We need the block that sets a solar tracker's polar axis to the site's latitude. Datum: the level pivot axis (y) crosses the polar axis (z) at zero.

It swings between two cheeks 62 mm apart, each with an 8.3 mm pivot hole and an 8.5 mm arc slot at 102 mm radius. It is clamped at both, against 150 N m about the pivot. A plate lies 44 mm below the pivot.

At z = 127 it carries a steel shaft: flange 88 mm across, spigot 29.96 by 6 long, bore 17, four M6 countersunk holes on a 44 mm square.

A connector enters from the -x side at z = 42. Its body is 20 mm across and 10 deep, its flange 28.6 square, with its own gasket and M3 screws on a 23 mm square. Its cables, with 14 by 5 mm plugs, go on into the shaft. Rain must stay out. 25 a year.

A solid bar suits this: it is clamped from both sides, drilled from four, and only 25 are made. I use square 6061-T6, sawn and milled to 62 by 61.96, so it slides between the cheeks and they grip it when tightened.

It runs 23 mm past the pivot. The tail's corners then swing at √(31² + 23²) = 38.6 mm and clear the plate at 44.

M8 threads, 15 deep, sit at the pivot and at 102 mm on both sides. Two screws at the slots, at about 9.4 kN each, hold 288 N m at a friction of 0.15, nearly twice the load.

A 20 mm bore from the end meets the 20.5 mm connector hole, so the plugs can turn the corner. The upper M8 drill points stop 1.4 mm short of that bore; their depth must be watched. A 30 mm counterbore centres the shaft, and an O-ring groove round it seals the joint.

CAD program (CadQuery, mm):

```python
"""Tilt block. About the latitude pivot; z is the polar axis."""

import cadquery as cq

PITCH = {2: 0.4, 3: 0.5, 4: 0.7, 5: 0.8, 6: 1.0, 8: 1.25}
CORE = {2: 1.6, 3: 2.5, 4: 3.3, 5: 4.2, 6: 5.0, 8: 6.8}
LEAD_IN = 0.5
PLAY = 0.04
GROOVE_W = 2.7
GROOVE_H = 1.5
CLAMP_R = 102
BLOCK_W, BLOCK_TAIL, BLOCK_L = 62, 23, 127
SOCKET_AT = 42
SOCKET_HOLE = 20.5
SOCKET_PITCH = 23
CABLE_BORE, CABLE_BORE_L, BLOCK_RING = 20, 98, 38
FLANGE_SCREW = 22
PILOT_D = 30
PILOT_L = 6


def drilled(body, face, points, d, depth):
    """Blind holes that end in the drill's point."""
    drill = (
        cq.Workplane("XZ")
        .polyline([(0, 0), (d / 2, 0), (d / 2, -depth), (0, -depth - 0.3 * d)])
        .close()
        .revolve(360, (0, 0, 0), (0, 1, 0))
        .val()
    )
    return (
        body.copyWorkplane(cq.Workplane(face))
        .pushPoints(points)
        .cutEach(lambda loc: drill.moved(loc), True)
    )


def tapped(body, face, points, size, depth):
    """Blind threads, drilled two pitches deeper."""
    body = body.copyWorkplane(cq.Workplane(face)).pushPoints(points).hole(size, depth)
    return drilled(body, face, points, CORE[size], depth + 2 * PITCH[size])


BLOCK_SCREWS = [(0, 0), (CLAMP_R, 0)]
SOCKET_SCREWS = [(x, y) for x in (-SOCKET_PITCH / 2, SOCKET_PITCH / 2) for y in (-SOCKET_PITCH / 2, SOCKET_PITCH / 2)]
SOCKET_FACE = cq.Plane(origin=(-BLOCK_W / 2, 0, SOCKET_AT), xDir=(0, 0, 1), normal=(-1, 0, 0))
FLANGE_SCREWS = [(x, y) for x in (-FLANGE_SCREW, FLANGE_SCREW) for y in (-FLANGE_SCREW, FLANGE_SCREW)]

block = (
    cq.Workplane("XY", origin=(0, 0, -BLOCK_TAIL))
    .box(BLOCK_W, BLOCK_W - PLAY, BLOCK_TAIL + BLOCK_L, centered=(True, True, False))
    .faces("|Y")
    .edges()
    .chamfer(LEAD_IN)
)

end = cq.Plane(origin=(0, 0, BLOCK_L), xDir=(1, 0, 0), normal=(0, 0, 1))
block = drilled(block, end, [(0, 0)], CABLE_BORE, CABLE_BORE_L)

# The pilot bore has a lead-in chamfer at the mouth.
block = (
    block.copyWorkplane(cq.Workplane(end))
    .pushPoints([(0, 0)])
    .cskHole(PILOT_D, PILOT_D + 2 * LEAD_IN, 90, PILOT_L + 1)
)

# For an O-ring of this bore, which sits on the groove's inner wall.
groove = (
    cq.Workplane(end)
    .circle(BLOCK_RING / 2 + GROOVE_W)
    .circle(BLOCK_RING / 2)
    .extrude(-GROOVE_H)
)
block = block.cut(groove)

block = drilled(block, SOCKET_FACE, [(0, 0)], SOCKET_HOLE, BLOCK_W / 2 - 3)
block = tapped(block, SOCKET_FACE, SOCKET_SCREWS, 3, 7)
for side in (-1, 1):
    cheek = cq.Plane(origin=(0, side * (BLOCK_W - PLAY) / 2, 0), xDir=(0, 0, 1), normal=(0, side, 0))
    block = tapped(block, cheek, BLOCK_SCREWS, 8, 15)
block = tapped(block, end, FLANGE_SCREWS, 6, 14)

result = block
```
